Behind the removable front cover of a field vehicle, a fixed strip of bodywork has to stay in place. It carries the operating panels on both flanks, and bridges the space from the nose's rear wall to the cover's edge. One a vehicle, 25 a year.

x counts forward from the rear face of that wall, z from the ground. The wall is 3 mm thick, 1,176 mm wide, and its top is at z 966; its two upper corners are cut off at 45 degrees, 3 mm each way. The cover is 1,180 mm wide, its top is at z 968, and it begins at x 87. The bodywork reaches down to z 660.

Each panel is a box that needs a free opening 50 mm wide and 195 mm high, centred at x 43, z 814. It is held at two points on its centre line, 111 mm above and below. Someone will hit a stop button there with 200 N. Rain and hosing come from outside.

Both flanks and the top are one strip, so I fold it from a single sheet into an upside-down U. No seam then lies open to the rain at the upper edges.

It is 2 mm S235, which welds straight to the steel wall. Outside it is 1,180 mm wide with its top at z 968, flush with the cover, and inside it fits over the wall. The bends have a 2 mm inner radius. It is 85 mm long and ends 2 mm short of the cover.

The panel openings leave 18 mm of sheet behind them and 17 mm in front. Beside the tall opening that is little, but the wall stiffens the rear strip, and the panel's own box backs up the edges. Holes of 4 mm above and below take clinched M4 studs, so no screw head shows outside and the panel is fitted from within.

The model, in CadQuery:

```python
"""Nose band. The solid's x counts forward from the front axle, which lies 220 mm ahead of the wall's rear face; WALL_X, SEAM_X and POD_X count from the middle between the axles. z counts from the ground."""

import cadquery as cq

AXLE_X = 1110  # half the wheelbase
SKIN = 2
HALF_L, HALF_W = 880, 590
WALL_X = HALF_L + 10
COVER_Z, COVER_TOP = 660, 968
SEAM_X = 976
POD_X = 933
POD_Z = 814
POD_W = 50
POD_H = 195
POD_STUD = 111
SIDES = (1, -1)


def rounded_block(half_w, top, radius):
    """Block as long as the band, with its two upper long edges rounded."""
    return (
        cq.Workplane("XY", origin=(WALL_X - AXLE_X, 0, COVER_Z))
        .box(SEAM_X - WALL_X - 1, 2 * half_w, top - COVER_Z, centered=(False, True, False))
        .edges("|X and >Z")
        .fillet(radius)
    )


def pod_opening():
    """Opens both sides of the piece being built for a button pod and its two studs."""
    return (
        cq.Workplane("XZ", origin=(POD_X - AXLE_X, 0, POD_Z))
        .rect(POD_W, POD_H)
        .pushPoints([(0, s * POD_STUD) for s in SIDES])
        .circle(4 / 2)
        .extrude(1.5 * HALF_W, both=True)
    )


band = (
    rounded_block(HALF_W, COVER_TOP, 2 * SKIN)
    .cut(rounded_block(HALF_W - SKIN, COVER_TOP - SKIN, SKIN))
    .cut(pod_opening())
)

result = band
```
